This upright stands at each corner of a clean-air hood on a table. Heights count from the tabletop rail on which it stands.

- Foot: a 9 mm hole in that rail, under the post's middle. An M8 screw comes up through it and stands 17.5 mm proud.
- Rails 40 x 40 mm meet the post square on two neighbouring faces, with centres at 825 and 1065 mm; at the rear corners, one face has only the upper rail. Each may bring an M8 button screw in its end, head 14 mm wide and 4.4 mm high, lowered into place from above and tightened with a 5 mm key.
- A roof pane lies on top at 1085 mm.
- At the two rear corners, a 6 mm pane in a soft channel 8.2 mm wide enters the post by 7 mm.
- Outside, 6 mm panes cover the post from 805 mm up, on both outer faces at the front corners and on one at the rear. They go on after the rails are tightened, each with M5 screws at 825, 945 and 1065 mm into hammer nuts for slot 8 in the post.
- Sliding doors stop against the posts.
- Load: 400 N downward each.
- Quantity: 100 a year.

Rails and panes need grooves on several faces, so slotted profile does most of the work before any machining. I take 40 x 40 mm in 6063-T6, the width of the rails, sawn to 1085 mm and anodised.

Its slots are 8.2 mm wide and 12.2 mm deep. They take the pane's channel, and behind their 4.5 mm lips they hold the rails' screw heads and the outer panes' nuts. The upper end stays open, so the heads can slide down from there.

Once a head is in its slot, no key reaches it from outside. I therefore drill 7 mm holes right through at 825 and 1065 mm, in both directions, and the 5 mm key passes through the post.

The core is tapped M8 at the foot only, 22 mm deep for a screw that enters 17.5 mm. Some 890 mm² of metal carry 400 N at under 1 MPa.

CAD program (OpenSCAD, mm):

```openscad
// Hood post.

$fn = 96;

P = 40;
P_CORNER = 3;
CORE = 6.8;
SLOT = 8.2;
LIP = 4.5;
SLOT_WIDE = 20;
SLOT_DEEP = 12.2;
SLOT_FLOOR = 10;
KEY_HOLE = 7;  // for the hexagon key of a screw whose head lies in a slot
HEIGHT = 1900;
TABLE_Z = 815;
LINTEL_Z = 1640;
ROOF_Z = HEIGHT - P / 2;
TAP = 8;
TAP_DEPTH = 22;
HOOD_KEYS = [LINTEL_Z - TABLE_Z, ROOF_Z - TABLE_Z];
LENGTH = HEIGHT - TABLE_Z;
eps = 0.01;

// A slot that opens at x = 0 and runs in along +x.
module slot() {
    half = [
        [-eps, SLOT / 2],
        [LIP, SLOT / 2],
        [LIP, SLOT_WIDE / 2],
        [SLOT_DEEP - (SLOT_WIDE - SLOT_FLOOR) / 2, SLOT_WIDE / 2],
        [SLOT_DEEP, SLOT_FLOOR / 2]
    ];
    polygon(concat(
        [for (p = half) [p[0], -p[1]]],
        [for (i = [len(half) - 1 : -1 : 0]) half[i]]
    ));
}

// 40 x 40
module profile_section() {
    difference() {
        offset(r = P_CORNER) square(P - 2 * P_CORNER, center = true);
        for (a = [0, 90, 180, 270])
            rotate(a) translate([-P / 2, 0]) slot();
        circle(d = CORE);
    }
}

// Through holes at this height, on x and on y.
module key_holes(z) {
    translate([0, 0, z]) {
        rotate([0, 90, 0]) cylinder(d = KEY_HOLE, h = P + 2 * eps, center = true);
        rotate([90, 0, 0]) cylinder(d = KEY_HOLE, h = P + 2 * eps, center = true);
    }
}

// A length of profile along z, with its holes.
difference() {
    linear_extrude(LENGTH) profile_section();
    for (z = HOOD_KEYS) key_holes(z);
    translate([0, 0, -eps]) cylinder(d = TAP, h = TAP_DEPTH + eps);
}
```
